A crimping tool closes four hardened steel jaws round the neck of a perfume bottle. This part is pushed down over the jaws' backs by a sleeve and forces them shut, with 3 kN, 40 times a minute. Closed, the backs form one cone, 36 mm across at the jaws' lower end and narrowing upwards at 13 degrees a side. At the end of the stroke the part's lower face is level with that end. The sleeve above has an M40 x 1.5 outside thread and room for a lock nut. The fitter must be able to adjust the crimp's diameter in steps well under 0.5 mm and make up for wear. Twenty a year, plus spares.

The ring rubs on hardened steel at every bottle, so the ring should be what wears. Phosphor bronze does that without seizing, and a new ring is a simple turned part.

Its mouth is a cone of 13 degrees a side, 36 mm wide at the face and 8 mm high, so it bears on the closed backs over its whole height. With friction of 0.15, 3 kN down gives about 8 kN on the cone, or 9 MPa. The hoop stress beside the flats is then about 26 MPa.

Above the cone the ring is threaded M40 x 1.5 and screws onto the sleeve. One turn moves it 1.5 mm, which changes the crimp's diameter by 2 x 1.5 x tan 13° = 0.7 mm. A quarter turn is under 0.2 mm, and the lock nut holds it.

The outside is 50 mm, 23 mm high, with two flats 46 mm apart for a spanner.

The model, in CadQuery:

```python
"""Closing ring. Its cone bears on the lowest 8 mm of each closed jaw's back. A turn on the sleeve sets the crimp's diameter by 0.7, and takes up wear."""

import math
import cadquery as cq

SLEEVE_THREAD = (40, 1.5, 26)
FINGER_L = 110
LIP_H = 3
JAW_TRAVEL = 1.9
JAW_R = 18
JAW_TAPER = 14
JAW_SWING = math.degrees(JAW_TRAVEL / (FINGER_L - LIP_H))
RING_D = 50
RING_H = 23
RING_CONE = 8
RING_TAPER = JAW_TAPER - round(JAW_SWING)
RING_FLATS = 46

r, thread, throat = RING_D / 2, SLEEVE_THREAD[0] / 2, JAW_R - RING_CONE * math.tan(math.radians(RING_TAPER))

closer = (
    cq.Workplane("XZ")
    .polyline([(JAW_R, 0), (r - 3, 0), (r, 3), (r, RING_H), (thread, RING_H), (thread, RING_CONE), (throat, RING_CONE)])
    .close()
    .revolve(360, (0, 0, 0), (0, 1, 0))
)
flats = (
    cq.Workplane("XY")
    .pushPoints([(-r, 0), (r, 0)])
    .rect(RING_D - RING_FLATS, RING_D)
    .extrude(RING_CONE)
)

result = closer.cut(flats)
```
